The lower half of a model helicopter's swashplate must rise and tilt but never turn with the rotor. A roller on its rear edge runs in this part.

- Datum: the mast's axis and the top face of a cross bar behind it.
- The bar has two M3 threads, 58 mm behind the mast and 12.5 mm to each side. It is 15 mm wide at its ends, but only 6 mm between the threads.
- The roller is 4 mm in diameter and lies fore and aft, from 44 to 53 mm behind the mast. At rest its axis is 41.5 mm above the bar; it travels up to 14.5 mm each way.
- Ahead of 44 mm the space belongs to the swashplate.
- Side force at the roller: up to 20 N, either way. Slack here is felt as lost steering.
- Outdoor use; 1,000 a year.

Side stiffness decides the shape, since the roller pushes sideways at up to 56 mm above the bar. I mould an upright channel in glass-filled nylon, with a foot for the two screws.

The channel is 14 mm wide and 7.5 mm deep at its root, with 3.6 mm walls. At the foot, 20 N × 53 mm over a section modulus of about 230 mm³ gives 5 MPa. I expect the post to give by 0.3 to 0.4 mm at the roller. In moist nylon, of about 6,000 MPa, it bends by 0.12 mm; the slot adds about 0.16 mm because it splits the front wall, and the foot, which reaches forward of the bar, adds the rest; that is to be tested. A solid post would be hardly stiffer sideways and would sink as it cooled.

The slot in the front wall is 4.2 mm wide, 0.2 mm more than the roller. It is 34 mm long, which lets the roller's axis move 15 mm each way. A slide forms it, while the channel draws upward with 0.7° of draft.

The foot is 3 mm thick and widens to 34 mm round the screws. A gusset behind the front wall ties post and foot together.

The part in CadQuery (millimetres):

```python
"""Swash guide. The origin is on the bar's top face, 58 mm behind the mast's axis; +x points to the rear and z up.

The heights in GUIDE_BAR, GUIDE_TOP and GUIDE_SLOT count from the ground, 276.5 mm below that face, and GUIDE_X from the mast's axis.
"""

import cadquery as cq

SIDES = (1, -1)
M3_CLEAR = 3.2
DRAFT = 0.7  # degrees, on moulded walls
BAR_H = 7
BAR_INNER = 12.5
GUIDE_BAR = (58, 269.5)
GUIDE_X, GUIDE_TOP, GUIDE_SLOT, GUIDE_POST = 45, 351, (301, 335), (7.5, 14, 3.6)  # the post is a channel: depth, width, wall

SHELF_POINTS = [(0, s * BAR_INNER) for s in SIDES]
GUIDE_ROLLER = (2.2, 4, 9)  # bore, outside, length; it floats on a long screw in the swashplate's rear edge
GUIDE_FOOT, GUIDE_BASE = 3, GUIDE_BAR[1] + BAR_H


def guide_slot():
    return (
        cq.Workplane("YZ", origin=(0, 0, sum(GUIDE_SLOT) / 2 - GUIDE_BASE))
        .slot2D(GUIDE_SLOT[1] - GUIDE_SLOT[0], GUIDE_ROLLER[1] + 0.2, 90)
        .extrude(20, both=True)
    )


front, (depth, width, wall) = GUIDE_X - GUIDE_BAR[0], GUIDE_POST

foot = (
    cq.Workplane("XY")
    .polyline([(front, -9), (-5, -17), (7, -17), (7, 17), (-5, 17), (front, 9)])
    .close()
    .extrude(GUIDE_FOOT)
    .edges("|Z")
    .fillet(2)
    .faces(">Z")
    .workplane(origin=(0, 0, 0))
    .pushPoints(SHELF_POINTS)
    .hole(M3_CLEAR)
)

back, inner = front + depth, width / 2 - wall
post = (
    cq.Workplane("XY", origin=(0, 0, GUIDE_FOOT))
    .polyline(
        [
            (front, -width / 2),
            (back, -width / 2),
            (back, -inner),
            (front + wall, -inner),
            (front + wall, inner),
            (back, inner),
            (back, width / 2),
            (front, width / 2),
        ]
    )
    .close()
    .extrude(GUIDE_TOP - GUIDE_BASE - GUIDE_FOOT, taper=DRAFT)
    .faces(">Z")
    .edges("<Y or >Y")
    .fillet(1.5)
)

gusset = (
    cq.Workplane("XY", origin=(front + 2.5, 0, GUIDE_FOOT))
    .rect(15, 2.6, centered=(False, True))
    .workplane(offset=18)
    .rect(1, 2, centered=(False, True))
    .loft()
)

result = foot.union(post).union(gusset).cut(guide_slot())
```
